This part closes the back of an inspection rover's body and is its control panel. Datum: middle of the outer face, seen from outside; x right, y into the body, z up.

- Side walls: outer faces x = ±99, ledges at z = ±24.8 back to y = 28.5, corners cut at 45 degrees; M2.5 threads at x = ±94, y = 23.
- Lid and floor: from y = 8, gaskets on z = ±27; M2.5 screws at y = 17, x = 0 and ±90, with no thread behind the middle ones.
- Handle: M4 screws at x = ±62, z = 10; 72 N pull. Folded, its bail frames z = -24 to 14 between x = ±53 and is open inside.
- Antenna socket, 6.35 mm thread: x = 82.5, z = 0. Charge socket, M8: x = -77, z = 0. Charge lamp, M8: x = -34, z = 0.
- Two toggles, M6 bush, body 13 × 7.8 mm, at x = 36 and -55; height open, but reachable with the handle folded.
- Upside down, the ground is at z = 50.
- Splashes. 200 a year.

The handle occupies much of the flat face, so the toggles need a surface of their own. A folded channel gives one: 2 mm 5052-H32 with an 8 mm bevel at 45 degrees above and below, which also follows the side walls' corners. The toggles go through 6.2 mm holes in the upper bevel. After the bend radii it has 8 mm of flat, just enough for the 7.8 mm switch body. The levers' tips end about 17 mm short of the ground when the rover lies on its back.

These holes lie between two bends, so they are drilled after bending, in a jig, like the countersunk ones. The rest is laser cut, and the wall is powder coated.

The flanges are 54 mm apart outside and 28 mm deep. Frame screws at x = ±94 are countersunk to lie under the gaskets, and 4.2 mm holes at x = 0 take blind clinch nuts. The handle's pull is 36 N a screw, through 4.5 mm holes.

CAD program (OpenSCAD, mm):

```openscad
// Rear wall.

$fn = 96;

BODY_W = 198;
BODY_L = 256;
WALL_H = 54;
BEVEL = 8;
SKIN = 2;  // sheet of the end walls
BEND_R = 2;
FLANGE = 28;  // from an end wall's face to the edge of its flanges
SCREW_X = 90;
END_SCREW_Y = 111;
SCREW_IN = BODY_L / 2 - END_SCREW_Y;
FRAME_X = 94;
FRAME_Y = 105;
FRAME_SINK = 5.7;
// clearance holes; those for M2.5 take up the play of the bends
CLEAR_M2_5 = 3.2;
CLEAR_M4 = 4.5;
CLINCH_D = 4.2;
LAMP_HOLE = 8.4;
SWITCH_X = [-36, 55];
SWITCH_HOLE = 6.2;
ANTENNA_X = 82.5;
SMA_HOLE = 6.7;
JACK_X = 77;
JACK_HOLE = 8.4;
CHARGE_LAMP_X = 34;
HANDLE_UP = 10;
FOOT_X = 62;

eps = 0.01;

// Outline with bevelled, rounded corners, its face and flanks set in from the wall's outside.
// It runs on past the edge of the flanges.
module bevelled_outline(inset) {
    half = WALL_H / 2 - inset;
    bevel = BEVEL - inset * (2 - sqrt(2));
    r = BEND_R + SKIN - inset;
    end = FLANGE + 2 * r;
    offset(r = r) offset(delta = -r)
        polygon([
            [end, -half],
            [end, half],
            [inset + bevel, half],
            [inset, half - bevel],
            [inset, bevel - half],
            [inset + bevel, -half],
        ]);
}

module channel() {
    rotate([90, 0, 90])
        linear_extrude(BODY_W, center = true)
            intersection() {
                difference() {
                    bevelled_outline(0);
                    bevelled_outline(SKIN);
                }
                translate([0, -WALL_H / 2]) square([FLANGE, WALL_H]);
            }
}

// Countersunk hole, going down from z = 0.
module csk_hole(d, sink, depth) {
    translate([0, 0, -depth]) cylinder(h = depth + eps, d = d);
    translate([0, 0, -sink / 2])
        cylinder(h = sink / 2 + eps, r1 = 0, r2 = sink / 2 + eps);
}

// Channel with bevelled corners; the origin is the middle of its face, the flanges point along +y.
module end_wall_blank() {
    difference() {
        channel();
        for (x = [-SCREW_X, SCREW_X])
            translate([x, SCREW_IN, 0])
                cylinder(h = WALL_H + 2 * eps, d = CLEAR_M2_5, center = true);
        translate([0, SCREW_IN, 0])
            cylinder(h = WALL_H + 2 * eps, d = CLINCH_D, center = true);
        // Countersunk screws hold both flanges of an end wall on the side walls.
        for (side = [0, 1], x = [-FRAME_X, FRAME_X])
            mirror([0, 0, side])
                translate([x, BODY_L / 2 - FRAME_Y, WALL_H / 2])
                    csk_hole(CLEAR_M2_5, FRAME_SINK, 2 * SKIN);
    }
}

module face_holes() {
    translate([0, SKIN + eps, 0])
        rotate([90, 0, 0])
            linear_extrude(SKIN + 2 * eps) {
                translate([ANTENNA_X, 0]) circle(d = SMA_HOLE);
                for (x = [-FOOT_X, FOOT_X])
                    translate([x, HANDLE_UP]) circle(d = CLEAR_M4);
                translate([-JACK_X, 0]) circle(d = JACK_HOLE);
                translate([-CHARGE_LAMP_X, 0]) circle(d = LAMP_HOLE);
            }
}

// The toggles stand on the rear wall's upper bevel.
module switch_holes() {
    translate([0, BEVEL / 2, (WALL_H - BEVEL) / 2])
        rotate([45, 0, 0])
            for (x = SWITCH_X)
                translate([-x, 0, -2 * SKIN])
                    cylinder(h = 2 * SKIN + eps, d = SWITCH_HOLE);
}

difference() {
    end_wall_blank();
    face_holes();
    switch_holes();
}
```
